A servo motor's stator core is a pack 16 mm high, built from this sheet, with 640,000 sheets needed a year. An eight-pole magnet rotor, 28.1 mm across, turns inside it at up to 4,500 rpm, and an aluminium frame bored to 54 mm is shrunk on outside. Twelve coils sit on twelve teeth, each with 120 turns of wire 0.33 mm thick, laid by a 1.1 mm needle over a slot lining of 0.25 mm. Measured from the centre, two 1.2 mm pegs of the end insulators enter on a 49.4 mm circle, at 15 and 165 degrees. At 90 degrees a 2.5 mm key pin stands 1 mm into the frame's bore.

At 4,500 rpm four pole pairs take the field through 300 cycles a second, so the core has to be thin sheet. I use M400-50A, 0.5 mm thick, from a progressive die, which this number of sheets easily repays.

The bore of 28.8 mm leaves 0.35 mm of air round the rotor. Teeth are 3.8 mm wide, with parallel sides so that the flux density stays even along them. Behind the slots 3.3 mm of ring closes the path, or 2.1 mm at the key pin's notch. What remains is the coil's window.

Each slot opens through a mouth of 2.2 mm, which passes the needle with room on both sides. The spread tooth tips on either side of it hold the lining in.

The outside is 54.08 mm, which gives the frame 0.08 mm to grip. Peg holes of 1.3 mm lie behind two teeth, and a notch 2.6 mm wide and 1.2 mm deep takes the key pin.

The model, in build123d:

```python
"""Stator lamination. With holes for the stacking pins and the insulators' pegs, and a notch for the frame's key pin"""

from math import cos, radians, sin
from build123d import *

REAR_SPIGOT_D = 54
SLOTS = 12
LAMINATION_T = 0.5
STATOR_BORE, SHRINK_FIT = 28.8, 0.08
TOOTH_W, SHOE_BACK, SLOT_FLOOR, SLOT_MOUTH = 3.8, 15.2, 22.9, 2.2
KEY_NOTCH_W = 2.6
KEY_NOTCH_DEEP = 1.2
LINER = 0.25
PEG_D = 1.2
PEG_CIRCLE = 49.4
PEG_PLAY = 0.1
SLOT_PITCH = 360 / SLOTS


def polar(radius, angle):
    return radius * cos(radians(angle)), radius * sin(radians(angle))


def turned(x, y, angle):
    c, s = polar(1, angle)
    return x * c - y * s, x * s + y * c


TOOTH_ANGLES = [SLOT_PITCH * (k + 0.5) for k in range(SLOTS)]
STACK_PEGS = [polar(PEG_CIRCLE / 2, a) for a in (TOOTH_ANGLES[0], 180 - TOOTH_ANGLES[0])]


def section(*corners, plane=Plane.XZ):
    """A closed sketch through corners (u, v) or (u, v, radius); on XZ it is a half section to revolve."""
    with BuildSketch(plane) as sketch:
        with BuildLine():
            Polyline(*[c[:2] for c in corners], close=True)
        make_face()
        for u, v, radius in (c for c in corners if len(c) == 3):
            fillet(sketch.vertices().sort_by_distance((u, v, 0))[0], radius)
    return sketch.sketch


def beside_gap(x, gap):
    """How far from a tooth's middle, at x along it, a gap of that width in the slot's middle begins."""
    half = radians(SLOT_PITCH / 2)
    return (x * sin(half) - gap / 2) / cos(half)


def slot_wall(inset, reach):
    """Corners of a slot that lies along +x, from behind one shoe round to the other. reach: where they begin, from the tooth's middle."""
    shoe, flank, floor, radius = SHOE_BACK + inset, TOOTH_W / 2 + inset, SLOT_FLOOR - inset, 2 * LINER - inset
    on_tooth = lambda along, across: turned(along, -across, SLOT_PITCH / 2)
    side = [on_tooth(shoe, reach), (*on_tooth(shoe, flank), radius), (*on_tooth(floor, flank), radius)]
    return [*side, (floor / cos(radians(SLOT_PITCH / 2)), 0, radius), *[(c[0], -c[1], *c[2:]) for c in reversed(side)]]


def slot_corners():
    """The slot with its mouth."""
    mouth = STATOR_BORE / 2 - 0.6
    return [(mouth, SLOT_MOUTH / 2), *slot_wall(0, beside_gap(SHOE_BACK, SLOT_MOUTH)), (mouth, -SLOT_MOUTH / 2)]


def slotted(outside, bore):
    slot = section(*slot_corners(), plane=Plane.XY)
    with BuildSketch() as sketch:
        Circle(outside / 2)
        Circle(bore / 2, mode=Mode.SUBTRACT)
        with PolarLocations(0, SLOTS):
            add(slot, mode=Mode.SUBTRACT)
    return sketch.sketch


outline = slotted(REAR_SPIGOT_D + SHRINK_FIT, STATOR_BORE)
with BuildPart() as lamination:
    with BuildSketch():
        add(outline)
        with Locations(*STACK_PEGS):
            Circle((PEG_D + PEG_PLAY) / 2, mode=Mode.SUBTRACT)
        with Locations((0, REAR_SPIGOT_D / 2)):
            RectangleRounded(KEY_NOTCH_W, 2 * KEY_NOTCH_DEEP, 0.25, mode=Mode.SUBTRACT)
    extrude(amount=LAMINATION_T)

result = lamination.part
```
